Inside each side frame of a crawler, a plate must back the rear web of the front crossbeam and also end the forward stroke of the track tensioner. Take the tensioner's axis as datum. A 50 mm push bar runs through the plate on that axis; the 63 mm piston behind it must not pass, and the plate must stand 84 kN from it.

The frame's walls stand 95 mm to each side and the underside of its top 96 mm above, with 12 mm inner bends between them. A track roller turns directly below, its flanges reaching up to 81 mm under the axis. The crossbeam's web spans from 119 mm below the axis to 11 above. Grease and mud are normal. Yearly need: 120.

One laser-cut plate of S355 does both jobs. Its hole is 55 mm: the push bar has 2.5 mm all round, while the piston's rim lands on a ring about 3.5 mm wide. That ring has some 640 mm², so 84 kN presses on it with 132 MPa.

The plate ends 76 mm below the axis, 5 mm above the roller's flanges. It therefore backs only the upper part of the crossbeam's web.

Thickness follows from the piston. Taken as a strip held at both walls, the plate sees 84 × 0.19 / 8 = 2.0 kN m. Across the hole 117 mm of its height remain, and at 20 mm thick that gives 256 MPa. The weld along the top helps further. Upper corners clipped by 16 mm clear the frame's bends.

The model, in FreeCAD:

```python
"""Stop rib. Backs the front crossbeam's rear web. The push bar passes it; the piston does not, and is still in its seals when it meets the rib."""

import math
import FreeCAD as App
import Part
from FreeCAD import Vector

PITCH = 135
SHOE_FACE = 36
SHOE_T = 8
GROUSER_H = 23
TEETH = 21
PITCH_R = PITCH / 2 / math.sin(2 * math.pi / TEETH)
PIN_Z = GROUSER_H + SHOE_T + SHOE_FACE
AXLE_Z = PIN_Z + PITCH_R
FRAME_TOP = 412
FRAME_HALF = 105
WALL = 10
INSIDE = FRAME_HALF - WALL
BULKHEAD_BOTTOM = 230
BULKHEAD_CLIP = 16
STOP_RIB_T = 20
RIB_HOLE = 55
SPRING_LIFT = 10  # above the axles, so that the spring clears the rollers
SPRING_Z = AXLE_Z + SPRING_LIFT
thickness = STOP_RIB_T
bottom = BULKHEAD_BOTTOM
hole = RIB_HOLE

low = bottom - SPRING_Z
high = FRAME_TOP - WALL - SPRING_Z
outline = Part.makePolygon([
    Vector(-INSIDE, low, 0),
    Vector(INSIDE, low, 0),
    Vector(INSIDE, high - BULKHEAD_CLIP, 0),
    Vector(INSIDE - BULKHEAD_CLIP, high, 0),
    Vector(-INSIDE + BULKHEAD_CLIP, high, 0),
    Vector(-INSIDE, high - BULKHEAD_CLIP, 0),
    Vector(-INSIDE, low, 0),
])
plate = Part.Face(outline).extrude(Vector(0, 0, thickness))
plate = plate.cut(Part.makeCylinder(hole / 2, thickness))

result = plate
Part.show(result)
```
